A hydraulic cylinder lifts a rock breaker's boom from a pin on the turret. On each side of the cylinder's eye the pin runs in a turned boss, 80 outside, which reaches from 41 to 146 from the middle. A side plate holds the boss's outer end, from 116 on. Your piece supports the inner end, beside the eye, with its inner face at 44.

Datum is the pin's axis. The deck's top lies 174 below, and its front edge is 85 ahead. Deck and boss are both weldable steel. The boss comes in from the side, through the side plate.

Each piece takes up to 74 kN from the pump, and up to 115 kN when the arm is forced down against the cylinder's locked oil, which its holding valve releases at 250 bar. The push swings from nearly level, toward the rear, to straight down as the boom rises. When the arm presses down, the cylinder pulls instead, with up to 52 kN on each piece, or 80 kN when the arm is forced up against the locked oil. Outdoors, with hammering. 80 a year.

The full push presses the boss into the lug, so a cradle is enough. The smaller pull goes through its weld. I cut the lug from 20 mm S355 plate by laser and weld it to deck and boss.

The cradle is an arc of 80.4 diameter, 0.4 more than the boss, open at the top. The boss can rest in it and be aligned before it is welded.

A level push bends the lug about the deck. It therefore widens downward to a foot 162 long, which runs from 90 behind the pin to 72 ahead and leaves 13 mm of deck for the front weld. At the foot the stress is 115,000 × 174 / (20 × 162² / 6) = 229 MPa, if the side plate gave no help at all. S355 of this thickness yields at 345 MPa, 1.5 times that. At 20 thick the lug ends 64 from the middle and leaves 52 mm to the side plate for the welder.

The model, in CadQuery:

```python
"""Anchor lug. X points ahead and Y up; the pin's axis is at LIFT_BASE, not at the origin."""

import cadquery as cq

LIFT_BASE = (290, 845)
WELD_GAP = 0.2
BASE_T = 25
CONE_H = 512
FLANGE_T = 40
SEAT_DEPTH = 3
CONE_TOP = BASE_T + CONE_H
SEAT = CONE_TOP + FLANGE_T - SEAT_DEPTH
RING_H = 60
RING_STEP = 10
DECK_Z = SEAT + RING_H + RING_STEP - SEAT_DEPTH
DECK_T = 30
DECK_TOP = DECK_Z + DECK_T
ANCHOR_OD = 80
ANCHOR_LUG_T = 20
ANCHOR_LUG = [(200, DECK_TOP), (362, DECK_TOP), (340, 830), (238, 850)]

result = (
    cq.Workplane("XY")
    .polyline(ANCHOR_LUG)
    .close()
    .extrude(ANCHOR_LUG_T)
    .moveTo(*LIFT_BASE)
    .circle(ANCHOR_OD / 2 + WELD_GAP)
    .cutThruAll()
)
```
